Three of these couple the pad disc of a floor scrubber to its drive plate, so that the disc comes off by hand with a short twist. Each stands on the disc's top face, which is the datum, over a 6.6 mm hole in the 4 mm plastic wall; the drive plate rests on the same face, is 4 mm thick, and has keyholes with a 19 mm entry and a 12.4 mm slot. The studs sit at 72 mm radius and share a torque of 30 N·m, they also carry the disc and its wet pad when the head is lifted, they live in water and cleaner, and the yearly need is 6,000.

A headed pin does both jobs: its neck drives and its head carries. I turn it from 18 mm bar in stainless 303, which machines freely and needs no coating in the wet.

The neck is 12 mm in diameter, 0.4 less than the slot, and 4.4 long, so the 4 mm plate slides under the head with 0.4 mm of play. The head keeps the bar's 18 mm. It drops through the 19 mm entry and then overlaps the slot by 2.8 mm on each side. A 1 mm chamfer on top helps it find the entry. Overall height is 9 mm.

An M6 thread runs right through, for a screw from below the disc.

Each stud takes 30 / 0.072 / 3 = 139 N. On 12 x 4 mm of slot wall that is 2.9 MPa, light enough for a plastic plate.

The part in OpenSCAD (millimetres):

```openscad
// Stud.

$fn = 96;

neck = 12;
head = 18;
shoulder = 4.4;  // height of the shoulder
length = 9;

// A profile of (r, z) turned about z.
module turned(corners) {
    rotate_extrude() polygon(corners);
}

turned([
    [3, 0],
    [neck / 2, 0],
    [neck / 2, shoulder],
    [head / 2, shoulder],
    [head / 2, length - 1],
    [head / 2 - 1, length],
    [3, length],
]);
```
